- Turns a cutter's slewing ring from a hydraulic motor, at 54 rpm.
- Ring gear: internal, module 3, 96 teeth, 20°. Ring and motor axes are 117 mm apart.
- Datum: the motor shaft's shoulder, heights downward. Shaft 16 mm, 28 long, with a 5 x 5 x 16 key and an M6 thread in its end.
- The gear's teeth run from 7.5 to 32 mm. A fixed flange ends at 5.7 mm, and a floor lies at 32.4 mm, sunk to 37.5 mm within 13 mm of the motor's axis.
- The motor is lowered into place with the pinion already on it, through a 63 mm bore.
- Torque: 62 N·m driving, 111 N·m when a blow turns the head back.
- Greased, closed space. 150 needed yearly.

The centre distance fixes the tooth count: 96 - 2 × 117/3 = 18. The tip diameter is then 60 mm, which passes the 63 mm bore.

The teeth are 21 mm wide and start 7.5 mm below the shoulder, level with the ring's teeth and 1.8 mm clear of the flange. A 30 mm hub bridges the gap up to the shoulder. The whole length is 28.5 mm, half a millimetre more than the shaft, so the end washer clamps the pinion and not the shaft. About 9 mm stays below for washer and bolt head.

A blow puts 111/0.027 = 4.1 kN on a tooth. The keyway is worse off: 13.9 kN on the key's flank, 11 x 2.1 mm, is 600 MPa. So the steel is 42CrMo4, turned, hobbed, broached and then hardened, with the bore ground afterwards. The teeth are cut 0.3 mm thin for backlash, as the centre distance can't be adjusted.

The part in CadQuery (millimetres):

```python
"""Pinion. It stands on z = 0 with Z up, so the shaft's shoulder is at z = 28.5; OUTER_TOP, DECK and PINION_FOOT are heights in the whole cutter."""

import math
import cadquery as cq

RIM_T = 9.5
OUTER_TOP = 407
DECK = OUTER_TOP + RIM_T
MODULE = 3
PINION_TEETH = 18
BACKLASH = 0.3
PINION_FOOT, PINION_W, PINION_HUB_D = 381, 21, 30
SHAFT_D = 16
SHAFT_SHOULDER = 7
KEY_W = 5
KEYWAY_TO = 10.3
PINION_D, PINION_L = MODULE * (PINION_TEETH + 2), DECK - SHAFT_SHOULDER - PINION_FOOT
PINION_OUT = [(PINION_D - 2, 0), (PINION_D, 1), (PINION_D, PINION_W - 1), (PINION_D - 2, PINION_W), (PINION_HUB_D + 3, PINION_W), (PINION_HUB_D, PINION_W + 1.5), (PINION_HUB_D, PINION_L - 0.5), (PINION_HUB_D - 1, PINION_L)]


def section(outside, inside):
    """Half the section of a turned piece along Z."""
    return cq.Workplane("XZ").polyline([(d / 2, z) for d, z in outside + inside[::-1]]).close()


def lead_in(d, length, by=0.5, z=0):
    """The outline of a bore with a chamfer at each mouth."""
    return [(d + 2 * by, z), (d, z + by), (d, z + length - by), (d + 2 * by, z + length)]


def teeth(count, inner, outer, thicker):
    """The outline of a 20 degree involute wheel between two radii, with a tooth on +X."""
    pitch_r = MODULE * count / 2
    base_r = pitch_r * math.cos(math.radians(20))
    involute = lambda r: math.tan(a := math.acos(min(base_r / r, 1))) - a
    half = lambda r: (math.pi * MODULE / 2 + thicker) / (2 * pitch_r) + involute(pitch_r) - involute(r)
    at = lambda r, a: (r * math.cos(a), r * math.sin(a))
    foot = max(inner, base_r)
    middle = (foot + outer) / 2
    step = math.tau / count
    wheel = cq.Workplane("XY").moveTo(*at(inner, -half(foot)))
    for k in range(count):
        a = k * step
        if foot > inner:
            wheel = wheel.lineTo(*at(foot, a - half(foot)))
        wheel = (
            wheel.threePointArc(at(middle, a - half(middle)), at(outer, a - half(outer)))
            .threePointArc(at(outer, a), at(outer, a + half(outer)))
            .threePointArc(at(middle, a + half(middle)), at(foot, a + half(foot)))
        )
        if foot > inner:
            wheel = wheel.lineTo(*at(inner, a + half(foot)))
        wheel = wheel.threePointArc(at(inner, a + step / 2), at(inner, a + step - half(foot)))
    return wheel.close()


pinion = (
    section(PINION_OUT, lead_in(SHAFT_D, PINION_L))
    .revolve(360, (0, 0, 0), (0, 1, 0))
    .intersect(teeth(PINION_TEETH, PINION_D / 2 - 2.25 * MODULE, PINION_D / 2 + 0.05, -BACKLASH).extrude(PINION_L))
    .cut(cq.Workplane("XY").box(KEYWAY_TO, KEY_W, PINION_L, centered=(False, True, False)))
)

result = pinion
```
